Whoever opens a fibre drawer years later has to know which splice is which. Give me a record that stays with the splice tray, written by hand on site, for 24 splices that lie in twelve slots of two.

It goes on the tray's flat clear lid. From the lid's centre, the free area reaches the holes for locating pegs, 3.5 across at x = ±52, y = ±41, and the lid's long edges at y = ±45.9. Barbs overlap those edges by 0.4 at x = ±38. The lid is flexed by thumb whenever it is taken off. Indoors, -15 to +60 C, 4,000 a year.

Twelve slots of two suggest twelve rows in two columns. At 82 x 84 mm each entry gets about 41 x 7 mm, enough for handwriting.

That size also suits the lid. It stays 9 mm from the peg holes and nearly 4 mm from the long edges, so neither the pegs nor the barbs can lift a corner. The corners are rounded to 1 mm, as sharp ones peel first when the lid is bent.

The material is white self-adhesive PET film, 0.2 mm thick: it takes a marker, follows the lid as it flexes, and doesn't tear or swell like paper. It is cut on a steel-rule die, the simplest tool for a plain rounded rectangle.

The model, in FreeCAD:

```python
"""Label."""

import FreeCAD as App
import Part
from FreeCAD import Vector

LABEL, LABEL_T, LABEL_R = (82, 84), 0.2, 1

label = Part.makeBox(*LABEL, LABEL_T, Vector(-LABEL[0] / 2, -LABEL[1] / 2, 0))
corners = [e for e in label.Edges if abs(e.tangentAt(e.FirstParameter).z) > 0.99]
result = label.makeFillet(LABEL_R, corners)

Part.show(result)
```
